The piston rod of an air cylinder carries 804 N in push and 603 N in pull, and slides 75 mm at up to 400 mm/s through a 16 H8 bronze bush and a 16 mm lip seal. It works above photomasks, so it must not shed.

Count z from the outer tip. A coupling (z = 1.5 to 11) and a thin nut (11 to 19) sit on M14 x 1.5. The cover's face is at z = 28.5 with the rod in, and the seal is pushed on over the tip. A spanner must hold the rod in front of the cover.

At the other end a spacer with an 11.3 mm hole fills z = 129 to 130.5 and is clamped by the piston. The piston has an 11 H7 bore to z = 134.7, then M10 x 1 from 135.2 to 142.5, and must run true with the rod. Nothing may stand out behind it.

The seal wants a hard, smooth surface, so the rod is C45 bright bar, turned at both ends, ground, hard chromed and polished. I grind it to 15.93 mm; chrome brings it to a running fit in the bush.

A thread would not centre the piston well. A pilot of 11 g6 (10.983 to 10.994 mm, drawn as 10.98), 4.5 mm long, does it, and is ground together with the rod. It and both threads are masked from the chrome, which would make the pilot too thick for its bore. The shoulder in front bears the push: 804 N on about 84 mm² is under 10 MPa. M10 x 1 follows, and the end stays 0.5 mm inside the piston.

At the tip M14 x 1.5 runs out into a 12.8 mm neck. From there a 30 degree taper rises to full diameter and spreads the seal's lip gently. In pull the weakest section is the core of the M10 thread: 603/60 = 10 MPa. Two flats, 14 mm across, take the spanner. The seal is pushed on over them too, and a square end would be a step almost 1 mm high, whose sharp edge can cut the seal's lip. Rounded to 0.5 mm, it would still leave a wall of 0.47 mm for the lip to catch on. So each flat ends in a 30 degree ramp, 1.7 mm long, that reaches full diameter at z = 28, just outside the cover. This leaves 2.8 mm of flat, and room for a spanner up to 7 mm thick between nut and ramp. It only steadies the rod, as the nut is tightened against the coupling. All outer edges of flats and ramps are rounded to 0.5 mm, and polished before chroming. They turn by 40 degrees at most, so this takes off only about 0.03 mm, and the model leaves it out.

The model, in FreeCAD:

```python
"""Rod."""

from math import radians, tan

import FreeCAD as App
import Part
from FreeCAD import Vector

STROKE = 75
ROD_SIZE = 16
TRAVEL = STROKE + 0.3  # from stop to stop; the rated stroke is held to +1.0/0
EDGE = 0.3  # usual chamfer and lead-in
TAN30 = tan(radians(30))
ROD_THREAD = (14, 1.5)
PISTON_THREAD = (10, 1)
COVER_L = 25.2
ROD_D = ROD_SIZE - 0.07  # 16 f8 once it is chromed
ROD_STANDS, ROD_THREAD_L, ROD_END_L, NECK_D = 28.5, 20.5, 22.5, 12.8
ROD_FLATS = 14
ROD_FLATS_END = 28
ROD_RAMP_Z = ROD_FLATS_END - (ROD_D - ROD_FLATS) / 2 / TAN30  # from here a 30 degree ramp leads the rod seal out of each flat
PISTON_X = COVER_L + TRAVEL  # from the cover's face to the spacer's front, rod in
ROD_SHOULDER = ROD_STANDS + PISTON_X
PILOT_BORE, PILOT_L = 11, 4.5  # H7/g6: the pilot, not the thread, centres the piston
PILOT_D = PILOT_BORE - 0.02
STUB_L = 13
ROD_L = ROD_SHOULDER + STUB_L
ROD_NOSE = [(ROD_THREAD[0] - 2, 0), (ROD_THREAD[0], 1), (ROD_THREAD[0], ROD_THREAD_L - 1.5), (NECK_D, ROD_THREAD_L), (NECK_D, ROD_END_L),
            (ROD_D, ROD_END_L + (ROD_D - NECK_D) / 2 / TAN30)]  # the 30 degree taper leads the rod seal on
ROD_TAIL = [(ROD_D, ROD_SHOULDER - EDGE), (ROD_D - 2 * EDGE, ROD_SHOULDER), (PILOT_D, ROD_SHOULDER),
            (PILOT_D, ROD_SHOULDER + PILOT_L - EDGE), (PISTON_THREAD[0], ROD_SHOULDER + PILOT_L + EDGE), (PISTON_THREAD[0], ROD_L - 0.7), (PISTON_THREAD[0] - 1.4, ROD_L)]


def half_section(outside, inside=None):
    """Half the section of a round piece, between two contours."""
    inside = inside or [(0, outside[0][1]), (0, outside[-1][1])]
    points = [Vector(d / 2, 0, z) for d, z in outside + inside[::-1]]
    return Part.Face(Part.makePolygon(points + points[:1]))


rod = half_section(ROD_NOSE + ROD_TAIL).revolve(Vector(0, 0, 0), Vector(0, 0, 1), 360)

# a flat and its ramp; their outer edges are rounded to 0.5 and polished before chroming
profile = [(ROD_FLATS / 2, ROD_END_L), (ROD_D, ROD_END_L), (ROD_D, ROD_FLATS_END + ROD_D / 2 / TAN30), (ROD_FLATS / 2, ROD_RAMP_Z)]
points = [Vector(-ROD_D / 2, y, z) for y, z in profile]
flat = Part.Face(Part.makePolygon(points + points[:1])).extrude(Vector(ROD_D, 0, 0))
rod = rod.cut(flat).cut(flat.mirror(Vector(0, 0, 0), Vector(0, 1, 0)))

result = rod
Part.show(result)
```
